Two folding blades have to be carried on a drone motor's flat face by one hub, 200 of which are needed a year. The motor offers a 10 mm spigot and four M3 threads on a 20 mm circle. Each blade turns on a shoulder screw, 6 mm by 16 mm with an M5 end, standing 28 mm from the shaft. The blade's root is 26 mm wide and 8 mm thick. With its two 0.5 mm washers and its springs at working height, the stack is 10.7 mm. A 3 mm plate lies over both stacks and takes the screws' upper ends. At 4,000 rpm each 80 g blade, with its centre of mass 166 mm out, pulls outward with 2.3 kN. Blades must not fold past 90 degrees. Expect spray and dust.

Blade pull, fold stop and spring height all meet in this piece. I mill it from 6061-T6, with holes and upper faces cut in one set-up so that the pins stand true to the shaft.

The base is a rounded bar, 80 x 24 x 12 mm. A boss rises from its middle to 22.7 mm, exactly the stack's height above the base, so the plate clamps on metal and the springs keep their squeeze. The boss is 29.8 mm long. A blade folded to 90 degrees brings its side to 15 mm from the shaft, where it meets the boss at 14.9.

Each pin hole is 6 mm for the top 2.3 mm and M5 below, so the screw's shoulder bears in the hub as well as in the plate. By levers the hub takes about 1.3 kN of the pull, or 1,300 / (6 x 2.3) = 94 MPa of bearing pressure, which 6061-T6 stands. Nine millimetres of metal remain outside each pin.

CAD program (build123d, mm):

```python
"""Propeller hub."""

import math
from build123d import *

CLEAR = {3: 3.4, 4: 4.5, 5: 5.5}
PIN_D = 6
BLADE_PIN_R = 28
HUB = (80, 24, 12)
HUB_PCD = 20
HUB_PILOT = 10
ROOT_W = 26
ROOT_T = 8
WASHER_T = 0.5
HUB_PLATE_T = 3
SPRINGS, SPRING_FREE, SPRING_SQUEEZE, BLADE_PIN_L = 3, 0.8, 0.23, 16  # in series, 130 N on each blade root and 0.65 left to flat
HUB_TOP = HUB[2] + ROOT_T + 2 * WASHER_T + SPRINGS * (SPRING_FREE - SPRING_SQUEEZE)
PIN_FLOOR = HUB_TOP + HUB_PLATE_T - BLADE_PIN_L  # the pin's shoulder bears in both hub and hub plate
CUT = Mode.SUBTRACT


def polar(radius, angle):
    return radius * math.cos(math.radians(angle)), radius * math.sin(math.radians(angle))


def bolt_circle(d, count, start=45):
    return [polar(d / 2, start + 360 / count * k) for k in range(count)]


def posts(d, points, z0, z1, mode=Mode.ADD):
    with Locations(*[(x, y, (z0 + z1) / 2) for x, y in points]):
        Cylinder(d / 2, abs(z1 - z0), mode=mode)


def holes(d, points, z0, z1):
    posts(d, points, z0, z1, CUT)


def block(xs, ys, zs, mode=Mode.ADD):
    with Locations((sum(xs) / 2, sum(ys) / 2, sum(zs) / 2)):
        Box(abs(xs[1] - xs[0]), abs(ys[1] - ys[0]), abs(zs[1] - zs[0]), mode=mode)


ORIGIN = [(0, 0)]
BLADE_PINS = [(BLADE_PIN_R, 0), (-BLADE_PIN_R, 0)]
HUB_STOP = BLADE_PIN_R - ROOT_W / 2 - 0.1  # a folded blade's shank meets the boss

with BuildPart() as hub:
    with BuildSketch():
        SlotOverall(*HUB[:2])
    extrude(amount=HUB[2])
    block((-HUB_STOP, HUB_STOP), (-HUB[1] / 2, HUB[1] / 2), (0, HUB_TOP))
    holes(HUB_PILOT, ORIGIN, 0, HUB_TOP)
    holes(CLEAR[3], bolt_circle(HUB_PCD, 4), 0, HUB_TOP)
    holes(5, BLADE_PINS, 0, HUB_TOP)
    holes(PIN_D, BLADE_PINS, PIN_FLOOR, HUB_TOP)

result = hub.part
```
